The pin carries 24 V supply or return from a wire into a socket block, in a plastic housing. Dimensions in mm from the housing's mating face, positive toward the wire.
- The socket takes a 1.5 pin. This one stands 7 proud, so that a 9 mm earth pin in the same housing mates first.
- The housing has a springy split collet: tip at 4.5, bore 1.6 to 5.1, opening to 2.35 at 6.5. The passage runs on to a step at 11. Behind that the bore is 3.05, and the housing ends at 19.5.
- The pin enters from the rear and must stay put when mated or tugged with 15 N.
- Wire: 18 AWG, strands about 1.2 across, insulation 2.1, 4.5 A.
- 6,000 a year.

Everything here is round, so I turn it from 3 mm rod. The rear is crimped onto the strands, which rules out a free-cutting brass that would split; C260 forms cold.

The 1.5 pin has a round nose. From 2.0 behind the mating face it widens to a barb 2.2 across. The barb's square rear face is at 4.35, which gives the collet 0.15 of room to close behind it. A 1.5 neck lies in the collet's mouth. The 2.9 barrel makes a shoulder at 11, where the housing's step stops it.

The barrel is drilled 1.4 for the strands and 6.8 deep from the rear. A 2.2 cup, 2.3 deep, takes the insulation, so bending does not fall on the bare strands. The crimp is a waist from 13.2 to 15.3. A 0.7 side hole near the bottom of the bore shows that the strands have arrived, and vents the bore in plating. The finish is gold over nickel.

The part in build123d (millimetres):

```python
"""Power pin."""

from math import sqrt
from build123d import *

PLAY = 0.075  # half the gap between the barb's rear face and the collet's tip
COLLET_TIP = 4.5
PIN_STOP = 11
PIN_D = 1.5
POWER_PROUD = 7
BARB_D, BARB_FROM, BARB_LAND, NECK_D, NECK_TO, CONE_TO = 2.2, 2.0, 0.4, 1.5, 5.3, 6.7
BARREL_D, PIN_END, BARREL_BORE, BARREL_DEPTH = 2.9, 18.8, 1.4, 6.8  # the barrel's shoulder stops behind the collet
CUP_BORE, CUP_DEPTH, SIGHT_D, SIGHT_AT = 2.2, 2.3, 0.7, 12.4  # insulation cup, and the hole that shows the strands and vents the plating
WAIST_BORE, WAIST_FROM, WAIST_TO = 0.95, 13.2, 15.3  # indent crimp, drawn round
crimped = True
proud = POWER_PROUD
crimped = crimped

r, catch = PIN_D / 2, COLLET_TIP - 2 * PLAY
waist_d = sqrt(BARREL_D**2 - BARREL_BORE**2 + WAIST_BORE**2)
outside, inside = ([(d / 2, WAIST_FROM - 0.4), (waist / 2, WAIST_FROM), (waist / 2, WAIST_TO), (d / 2, WAIST_TO + 0.4)] if crimped else []
                   for d, waist in ((BARREL_D, waist_d), (BARREL_BORE, WAIST_BORE)))
with BuildPart() as contact:
    with BuildSketch():
        with BuildLine():
            CenterArc((0, r - proud), r, -90, 90)
            Polyline((r, r - proud), (r, BARB_FROM), (BARB_D / 2, catch - BARB_LAND), (BARB_D / 2, catch), (NECK_D / 2, catch), (NECK_D / 2, NECK_TO),
                     (BARB_D / 2, CONE_TO), (BARB_D / 2, PIN_STOP), (BARREL_D / 2, PIN_STOP),
                     *outside, (BARREL_D / 2, PIN_END), (CUP_BORE / 2, PIN_END), (CUP_BORE / 2, PIN_END - CUP_DEPTH),
                     (BARREL_BORE / 2, PIN_END - CUP_DEPTH - 0.3 * (CUP_BORE - BARREL_BORE)), *inside[::-1],
                     (BARREL_BORE / 2, PIN_END - BARREL_DEPTH), (0, PIN_END - BARREL_DEPTH - 0.3 * BARREL_BORE), (0, -proud))
        make_face()
    revolve(axis=Axis.Y)
    with Locations((0, SIGHT_AT, BARREL_D / 2)):
        Hole(SIGHT_D / 2, BARREL_D / 2)

result = contact.part
```
